- Fixed stop in the fall arrest of a spring tool balancer. If the main spring breaks, an arrest pin on the turning drum moves out and strikes the nearest stop.
- Each balancer has four, so 80,000 a year.
- All radii are from the drum's axis; the stop lies radially.
- Cast aluminium case: 10 mm hole, inner wall at radius 84.5 mm. The outer seat is left as cast and slopes 1.5° towards the back: it lies at radius 97.4 mm on the hole's axis, and at 97.65 mm 8.5 mm in front of it.
- An M5 set screw with a chamfered tip meets the stop squarely from the side, at radius 90 mm.
- Arrest pin: 5.9 mm across. Its tip passes at radius 79.2 mm in normal running and must be cleared by at least 1 mm. Pushed out, it reaches 83.2 mm and must be caught by at least 2.5 mm.
- Blow: a 9 kg tool falling up to 116 mm, 88 N × 0.116 m = 10 J, sideways on the tip.
- Fitted from outside. Oil mist and dust.

The stop's inner end has a window of only 4 mm between the arrest pin's two positions. A headed pin sets it without adjustment: the front edge of the 17 mm head bears on the sloping seat at radius 97.65 mm, and 17.2 mm of shank puts the tip at radius 80.45 mm. That clears the passing pin by 1.25 mm and catches the extended one by 2.75 mm.

A 17 mm shank would catch by 2.55 mm, only 0.05 mm over the least value, with 0.45 mm to spare on the clearance. The extra 0.2 mm puts the tip midway, with 0.25 mm to spare either way.

That is still not enough for the seat as cast. A die-cast seat at this radius usually varies by about ±0.3 mm, and with ±0.1 mm on the shank some stops would catch by only 2.35 mm or clear by only 0.85 mm. No length of shank cures this. It takes a seat spot-faced at radius 96.95 mm, square to the hole and free of paint, with a 16.5 mm shank and the groove 0.7 mm nearer the head; ±0.1 mm on the seat and ±0.1 mm on the shank then use up 0.2 of the 0.25 mm. The brief leaves the seat as cast, so the lead engineer must choose, before the pin is made, whether the case gets the spot face. Case and pin must change together: on the seat as cast, the 16.5 mm shank would catch by only 2.05 mm.

The shank is 9.9 mm across in the 10 mm hole. Only about 4 mm of it stands out of the wall, so the blow has a short lever and bends the pin only about as hard as it shears it.

The head keeps the pin from going in, and the set screw keeps it from coming out. The screw stands in a groove 4.9 mm wide and 0.7 mm deep, which fits its chamfered tip. The groove starts 3 mm inside the hole, so it does not weaken the exposed part.

At 80,000 a year the pin is cold headed from 23MnB4, which saves the bar stock that turning a 17 mm head would waste. The groove is rolled, then the pin is hardened to take the blow, and blackened.

The model, in CadQuery:

```python
"""Stop pin."""

import cadquery as cq

BOLT_R = 90
STOP_D = 10
STOP_L = 17.2
STOP_HEAD = 17
STOP_HEAD_H = 3.5
STOP_SEAT_R = 97.65
STOP_GROOVE_D = 8.5
STOP_GROOVE_W = 4.9
PIN_PLAY = 0.1


def headed_pin(d, length, head, high):
    """A pin whose head bears at z = 0."""
    shank = cq.Workplane("XY").circle(d / 2).extrude(-length).faces("<Z").edges().chamfer(0.5)
    return (
        cq.Workplane("XY")
        .circle(head / 2)
        .extrude(high)
        .faces(">Z").edges().fillet(1.5)
        .faces("<Z").edges().fillet(0.4)
        .union(shank)
    )


STOP_GROOVE = BOLT_R - STOP_SEAT_R - STOP_GROOVE_W / 2

groove = (
    cq.Workplane("XY", origin=(0, 0, STOP_GROOVE))
    .circle(STOP_HEAD / 2)
    .circle(STOP_GROOVE_D / 2)
    .extrude(STOP_GROOVE_W)
)

result = headed_pin(STOP_D - PIN_PLAY, STOP_L, STOP_HEAD, STOP_HEAD_H).cut(groove)
```
